- End piece of a drone's removable starboard wing. It guides the wing onto two tubes and lets it be locked.
- Datum: x aft from the nose, y outboard, z up. It fills y 89 to 104, with the wing's aerofoil outside: x 236 to 468, 13 % thick.
- Tubes along y: 16 mm at x 314, z 180; 10 mm at x 394, z 176.5; both h9. Play at most 0.1 mm at +20 °C. One rotor alone loads the larger with up to 102 N and the smaller with up to 103 N.
- The fuselage offers a slot at x 280, 14.6 wide, from z 171.5 to 178.9, open to y 72.5. An M3 screw comes up into it at y 80.
- The lock must hold a 1.1 kg wing at 3 g, 32 N, along the tubes.
- Two cable plugs pass at z 175.5: 15.6 × 8.2 at x 343 and 16 × 7.4 at x 373.
- The next wing section is bonded on at y 104.
- 120 a year.

The rib joins a thin wing profile to two precise bores. Sintered PA12 makes the profile, sleeves and tongue in one; the bores are then reamed to 16.05 and 10.05 mm, because powder alone doesn't reach 0.1 mm of play. They run the rib's whole 15 mm, with a short lead-in at the face.

The skin is 1.2 mm thick, and a 1.5 mm web closes the inner face. It has one window of 52 × 13 mm, through which both plugs pass with at least 2 mm to spare.

The tongue is 14 × 7 mm and 16 mm long, with its end chamfered to find the slot. A 4 mm hole through it takes an M3 insert at y 80. Beside that hole (14 − 4) × 7 = 70 mm² remain, so 32 N gives 0.5 MPa. A 3 mm web behind the tongue spreads its load into the upper and lower skin.

The model, in CadQuery:

```python
"""Right root rib."""

from math import copysign, cos, pi, radians, sqrt, tan
import cadquery as cq

OUT = cq.Vector(0, 1, 0)
SLIDE = 0.4
INSERT_D = 4
FRAME_T = 1.5
WING_Z, DIHEDRAL, CAMBER, EDGE = 169, 1.5, 0.03, 1.0
ROOT_Y, CUFF_Y, PANEL_Y = 89, 104, 126
JOINT_Y = 505  # a bonded joint fits the panels to the printer
INNER_ROWS = [(ROOT_Y, 236, 468, 0.13), (JOINT_Y, 236, 458, 0.12)]
RIB = 0.9
MAIN_JOINER, REAR_JOINER = (314, 180, 16), (394, 176.5, 10)  # x, z, diameter
JOINER_FIT = 0.05
LOCK_X = 280
LOCK_Y = 80
LOCK_Z = 175
TONGUE = (14, 16, 7)
PLUG_Z = 175.5
ROOT_WINDOW = (358, 52, 13)  # x, length, height: 2 clear of the wing's plugs, which hang on slack leads


def rod(x, z, d):
    """A cylinder along the span, from the root outwards."""
    return cq.Workplane("XZ", origin=(x, ROOT_Y, z)).circle(d / 2).extrude(ROOT_Y - PANEL_Y)


def foil_point(row, u):
    """A point of an aerofoil (span, leading edge, trailing edge, thickness, camber, height); u runs from 1 at the
    upper trailing edge through 0 at the nose to -1."""
    span, lead, trail, thick, camber, height = row
    chord, f = trail - lead, 1 - cos(u * pi / 2)
    half = 5 * thick * chord * (0.2969 * sqrt(f) - 0.126 * f - 0.3516 * f ** 2 + 0.2843 * f ** 3 - 0.1036 * f ** 4)  # NACA four-digit
    mean = camber * chord * f * (1 - f) * (5.3 - 3 * f)
    return cq.Vector(lead + f * chord, span, height + mean + copysign(half + EDGE / 2 * f, u))


def foil_normal(row, u):
    return (foil_point(row, min(u + 0.01, 1)) - foil_point(row, max(u - 0.01, -1))).cross(OUT).normalized()


def room_end(row, inset):
    """Where the room between two skins has narrowed to the trailing edge's thickness."""
    u = 1
    while inset and (foil_point(row, u) - foil_point(row, -u)).z < 2 * inset + EDGE:
        u -= 0.005
    return u


def foil(row, inset=0):
    end = room_end(row, inset)
    points = [foil_point(row, u) - foil_normal(row, u) * inset
              for u in (end * k / 12 for k in range(12, -13, -1))]
    skin = cq.Edge.makeSpline(points, parameters=list(range(len(points))))
    return cq.Wire.assembleEdges([skin, cq.Edge.makeLine(points[-1], points[0])])


def between(rows, span):
    """The row at that span, on the straight line between its neighbours."""
    a, b = rows
    return tuple(p + (q - p) * (span - a[0]) / (b[0] - a[0]) for p, q in zip(a, b))


def chord_z(y):
    return WING_Z + (y - CUFF_Y) * tan(radians(DIHEDRAL))


def wing_row(y):
    return (*between(INNER_ROWS, y), CAMBER, chord_z(y))


def panel(spans, inset=0):
    return cq.Workplane(obj=cq.Solid.makeLoft([foil(wing_row(s), inset) for s in spans], True))


room = panel((ROOT_Y + FRAME_T, CUFF_Y + 1), 1.2)
for x, z, d in (MAIN_JOINER, REAR_JOINER):
    room = room.cut(rod(x, z, d + SLIDE + 2 * RIB))
room = room.cut(cq.Workplane(origin=(LOCK_X, CUFF_Y, WING_Z)).box(3, 100, 100))

# the tongue of the wing lock
tongue = (
    cq.Workplane(origin=(LOCK_X, ROOT_Y - TONGUE[1] / 2, LOCK_Z))
    .box(*TONGUE)
    .faces("<Y")
    .edges()
    .chamfer(1)
)

result = tongue.union(panel((ROOT_Y, CUFF_Y))).cut(room)

# The joiners' close seats on one side of the wing joint, reamed in one jig, each with a lead-in
for x, z, diameter in (MAIN_JOINER, REAR_JOINER):
    d = diameter + JOINER_FIT
    lead_in = cq.Solid.makeCone(d / 2 + 1, d / 2 - 0.5, 1.5, cq.Vector(x, ROOT_Y - 0.5, z), OUT)
    result = result.cut(rod(x, z, d)).cut(cq.Workplane(obj=lead_in))

lock_hole = cq.Workplane(origin=(LOCK_X, LOCK_Y, LOCK_Z)).circle(INSERT_D / 2).extrude(5, both=True)
window = (
    cq.Workplane("XZ", origin=(ROOT_WINDOW[0], ROOT_Y - 1, PLUG_Z))
    .rect(*ROOT_WINDOW[1:])
    .extrude(-(1 + 2 * FRAME_T))
    .edges("|Y")
    .fillet(3)
)
result = result.cut(lock_hole).cut(window)
```
